A mower's front axle needs its beam; one a year, used outdoors. Our filament printer stops at 250 mm. Datum: beam centre x = y = 0, z above the lawn.

- It rocks on a fixed 16 mm pin along y at z 197, between faces at y −45 and 46.2. Stops meet it from below at x ±(22 to 36), y −45 to −38, with 1,480 N.
- Swivels at x ±156, each in two 26 × 8 mm bearings, outer faces at z 192 and 226, up to 980 N each.
- Gear pins, 8 × 30, at x 0, ±52, ±104, feet at z 208; gears start at z 227.
- Cover from z 226, inside 396 × 84 with round ends, M4 screws at (±110, ±35) and (±192, 0).
- Spring, 15 across, top at (−40, −24, 219); magnet 6 × 3 at (−40, 0), face z 192.
- Below each swivel a 16 mm peg, 30 mm inboard, rises to z 199 and must stop after 90 degrees each way.

Each wheel puts up to 123 N upward at x ±230, with 74 N sideways at z 0.

The swivels alone are 312 mm apart, so the beam is too long for the filament printer. I sinter it from PA12, which also allows all seats in one piece.

It is a tray, open below, 402 × 90 × 34 mm with 3.5 mm walls and a rib down the middle. Just outside the stops the moment is 123 × 194 + 74 × 217 = 40 N m, which gives about 17 MPa.

The pivot is a 28 mm boss across the full 90 mm, bored 16.1; that leaves 1.2 mm of end play, so the beam can't bind. Solid blocks above the stops take the 1,480 N. The bearing seats are drawn 0.07 mm tight, and 980 N presses on them with under 5 MPa. Sintering alone can't hold that fit: it strays by about 0.3 mm, and by 0.3% on long sizes, which is 0.5 mm at the swivels. So the bearing seats, the gear pins' holes and the pivot's bore must be sintered 1.5 mm smaller across, then bored to the drawn sizes and places.

Beside each swivel a cross wall starts 8 mm outboard of the axis. The peg's flank meets it after exactly 90 degrees either way. Bosses hold the gear pins, the spring's top and inserts for the cover's screws, and a 2 mm lip locates the cover. The lip has 0.5 mm of play at each round end, but 0.3% is 0.6 mm there, so its ends must be filed until the cover drops on.

CAD program (build123d, mm):

```python
"""Crossbeam. A ribbed tray, open below, with its own pivot, both swivel seats and the seats of the five gear pins in one piece."""

from build123d import *

UP = (0, 0, 1)
DOWN = (0, 0, -1)
AHEAD = (0, 1, 0)
SIDES = (-1, 1)
CUT = Mode.SUBTRACT
INSERT_L = 8
TIGHT_IN_PLASTIC = 0.07
GEAR_M = 2
GEAR_TEETH = 26
GEAR_STEP = GEAR_M * GEAR_TEETH
SWIVEL_X = 3 * GEAR_STEP
LINK_GEARS = (-2, -1, 0, 1, 2)
POD_D = 90
BEAM_BOTTOM = 192
BEAM_TOP = 226
GEAR_Z = BEAM_TOP + 1
SWIVEL_BEARING_D, SWIVEL_BEARING_W = 26, 8  # 6000
STOP_D = 16
GEAR_PIN_D = 8
GEAR_PIN_Z = 208
COVER_SCREWS = [(s * 110, t * 35) for s in SIDES for t in SIDES] + [(s * 192, 0) for s in SIDES]
ROCK_Z = 197
ROCK_BORE = 16.1
ROCK_BOSS = 28
ROCK_STOPS = (22, 36, -44, -38)
AXLE_SPRING, AXLE_SPRING_AT, AXLE_SPRING_L = {"wire": 1.4, "outer": 15, "active_coils": 8, "free_length": 63}, (-40, -24, 177), 42
LIFT_SWITCH_AT = (-40, 0)
LIFT_MAGNET = (6, 3)


def at(point, up=UP, x=None):
    """A place whose z axis points along up."""
    return Location(Plane(origin=point, z_dir=up, x_dir=x))


def level(points, z):
    return [(x, y, z) for x, y in points]


def block(x0, x1, y0, y1, z0, z1, mode=Mode.ADD):
    with Locations(((x0 + x1) / 2, (y0 + y1) / 2, (z0 + z1) / 2)):
        Box(abs(x1 - x0), abs(y1 - y0), abs(z1 - z0), mode=mode)


def boss(points, out, d, height):
    """Round bosses that rise from the points."""
    with Locations(*[at(p, out) for p in points]):
        Cylinder(d / 2, height, align=(Align.CENTER, Align.CENTER, Align.MIN))


def drill(points, out, d, depth, lead_in=0):
    """Holes from the points into a face that looks along out."""
    with Locations(*[at(p, out) for p in points]):
        Cylinder(d / 2, depth, align=(Align.CENTER, Align.CENTER, Align.MAX), mode=CUT)
        if lead_in:
            Cone(d / 2, d / 2 + lead_in, lead_in, align=(Align.CENTER, Align.CENTER, Align.MAX), mode=CUT)


def insert_holes(points, out, d):
    """Seats for heat-set inserts, with room for the screw's tip."""
    drill(points, out, d + 1, INSERT_L + 4)


def stadium(inset, z):
    """The outline of the crossbeam and its cover."""
    with BuildSketch(Plane.XY.offset(z)) as sketch:
        SlotCenterToCenter(2 * SWIVEL_X, POD_D - 2 * inset)
    return sketch.sketch


AXLE_SPRING_TOP = AXLE_SPRING_AT[2] + AXLE_SPRING_L

wall, h, half = 3.5, BEAM_TOP - BEAM_BOTTOM, POD_D / 2
swivels, pins = [(s * SWIVEL_X, 0) for s in SIDES], [(k * GEAR_STEP, 0) for k in LINK_GEARS]
with BuildPart() as part:
    extrude(stadium(0, BEAM_BOTTOM), h)
    extrude(stadium(wall, BEAM_BOTTOM), h - wall, mode=CUT)
    block(-SWIVEL_X - half + 1, SWIVEL_X + half - 1, -2, 2, BEAM_BOTTOM + 9, BEAM_TOP)  # ribs and bosses
    for s in SIDES:
        stop = SWIVEL_X + STOP_D / 2
        block(s * stop, s * (stop + 7), -half + 3, half - 3, BEAM_BOTTOM, BEAM_TOP)
        block(s * 22, s * 26, -half, half, BEAM_BOTTOM, BEAM_TOP)
        block(s * 76, s * 80, -half, half, BEAM_BOTTOM, BEAM_TOP)
        block(s * 22, s * (ROCK_STOPS[1] + 2), -half, ROCK_STOPS[3], BEAM_BOTTOM, BEAM_TOP)  # bears on the stops
    boss([(0, -half, ROCK_Z)], AHEAD, ROCK_BOSS, POD_D)
    block(-5, 5, -half, half, ROCK_Z, BEAM_TOP)
    boss([(*LIFT_SWITCH_AT, BEAM_BOTTOM)], UP, 12, h)
    boss([(*AXLE_SPRING_AT[:2], BEAM_TOP)], DOWN, AXLE_SPRING["outer"] + 2, BEAM_TOP - AXLE_SPRING_TOP)
    boss([(*AXLE_SPRING_AT[:2], AXLE_SPRING_TOP)], DOWN, AXLE_SPRING["outer"] - 4, 5)
    boss(level(swivels, BEAM_BOTTOM), UP, 38, h)
    boss(level(pins, GEAR_PIN_Z - 4), UP, 18, GEAR_Z - 0.2 - GEAR_PIN_Z + 4)
    boss(level(COVER_SCREWS, BEAM_TOP), DOWN, 14, 15)
    with BuildSketch(Plane.XY.offset(BEAM_TOP)):  # the lip that locates the cover
        SlotCenterToCenter(2 * SWIVEL_X, POD_D - 7)
        SlotCenterToCenter(2 * SWIVEL_X, POD_D - 10, mode=CUT)
        with Locations(*COVER_SCREWS):
            Circle(9, mode=CUT)
    extrude(amount=2)
    drill(level(swivels, BEAM_TOP), UP, SWIVEL_BEARING_D - 4, h)
    drill(level(swivels, BEAM_TOP), UP, SWIVEL_BEARING_D - TIGHT_IN_PLASTIC, SWIVEL_BEARING_W, lead_in=0.5)
    drill(level(swivels, BEAM_BOTTOM), DOWN, SWIVEL_BEARING_D - TIGHT_IN_PLASTIC, SWIVEL_BEARING_W, lead_in=0.5)
    drill(level(pins, GEAR_Z - 0.2), UP, GEAR_PIN_D - TIGHT_IN_PLASTIC, GEAR_Z - 0.2 - GEAR_PIN_Z, lead_in=0.5)
    insert_holes(level(COVER_SCREWS, BEAM_TOP), UP, 4)
    drill([(0, half, ROCK_Z)], AHEAD, ROCK_BORE, POD_D, lead_in=0.5)
    drill([(*LIFT_SWITCH_AT, BEAM_BOTTOM)], DOWN, LIFT_MAGNET[0] + 0.2, LIFT_MAGNET[1])

result = part.part
```
